This bracket holds up a hose-carrying arm that reaches back over a telescopic boom. All places are measured from the basket's pivot at the boom's tip. It stands on top of the boom's steel inner tube, 105 mm above the pivot's level and 50 mm to the right of the boom's middle. The arm's underside is 553 mm up; its front end is 560 mm behind, and it runs 2,400 mm back from there. It is a steel tube, 150 mm wide and 50 mm high, with 3 mm walls.

With the boom closed, a collar stops 437 mm behind the pivot, with a lug on it up to 281 mm high. Further back than 650 mm there is a trough up to 480 mm high. The basket's floor lies 345 mm above the pivot and reaches 150 mm behind it. The basket stays level while the boom goes from 30° below level to 55° above, and it turns 45° to each side about an axis 330 mm ahead of the pivot. The bracket must clear them all. Arm and hoses weigh about 32 kg, and the chain hangs another 10 kg on the far end. One goes on each of 40 booms a year.

The foot has to land ahead of the collar, yet the arm begins behind it, so the bracket is a swan neck. I cut it from 32 mm S355 plate, in one piece and without a bend.

The foot runs from 345 to 430 mm behind the pivot and leaves 7 mm to the collar. The back edge rises straight to 290 mm, above the lug, before it leans backward. The head then carries the arm along its first 200 mm. Its underside slopes up from 483 to 523 mm and clears the trough's walls by about 17 mm.

The overhang loads the foot with 32 kg on 1.37 m and 10 kg on 2.57 m, about 0.7 kNm. On the foot's 85 × 32 mm that is 18 MPa. A sideways jolt of 1 g adds about 14 MPa of bending there and twists the foot with about 30 MPa of shear.

The neck is the weak spot, and it sets the plate's thickness. At the bend in the back edge it is only 41 mm wide. The weight bends it there with about 75 MPa and the sideways jolt adds about 70 MPa, which makes 145 MPa against a yield of 345 MPa. In 19 mm plate the sum would be about 320 MPa, with next to nothing left for a harder jolt.

The head also needs a saddle. Without one, its edge would bear on the middle of the arm's 3 mm floor with about 85 N/mm at each end of the 200 mm, and a strip of that floor would see about 800 MPa. I therefore ask the arm's designer for a 10 mm S355 plate, 150 × 200 mm, under the arm's front end, welded to the arm along both side walls. It takes the load out to those walls at about 170 MPa. The head's top lies 10 mm below the arm to make room for it, and is welded to it.

The basket leaves no room to widen the neck forward. With the boom 30° down and the basket straight, its back comes within about 38 mm of the bracket. Turned about 13° there, it strikes the arm, at about 16° the bracket and, with the boom closed, before 30° the collar itself. No other outline of the bracket would save the full turn. I therefore ask the designer of the rig's controller for an interlock: it must keep the boom from going more than 5° below level unless the basket is within 5° of straight, and keep the basket from turning further while the boom is down there. Turned 5° with the boom 30° down, the basket clears the arm by about 28 mm. The brief's 45° can't be had that low, and the lead engineer must decide whether that will do.

CAD program (OpenSCAD, mm):

```openscad
// Carrier bracket. X points forward and Z up from the basket's pivot; Y starts at the middle of the plate, 50 to the right of the boom's middle.

$fn = 96;

T5 = 4.76;
T10 = 9.53;
T32 = 31.75;
OUTER = 350;
THIRD = 210;
TROUGH_Z = OUTER / 2 + 230 + T5;
CHAIN_RADIUS = 75;
CARRIER = [150, 50, 3, 2400];
CARRIER_END = -560;
CARRIER_Z = TROUGH_Z + 18 + 2 * CHAIN_RADIUS;

under_arm = CARRIER_Z - CARRIER[1] / 2;
top = under_arm - T10;  // leaves room for the saddle under the arm

rotate([90, 0, 0])
    linear_extrude(height = T32, center = true)
        polygon([
            [-430, THIRD / 2],
            [-345, THIRD / 2],
            [-365, 270],
            [CARRIER_END, top],
            [CARRIER_END - 200, top],
            [CARRIER_END - 200, under_arm - 30],
            [CARRIER_END - 30, under_arm - 70],
            [-430, 290]
        ]);
```
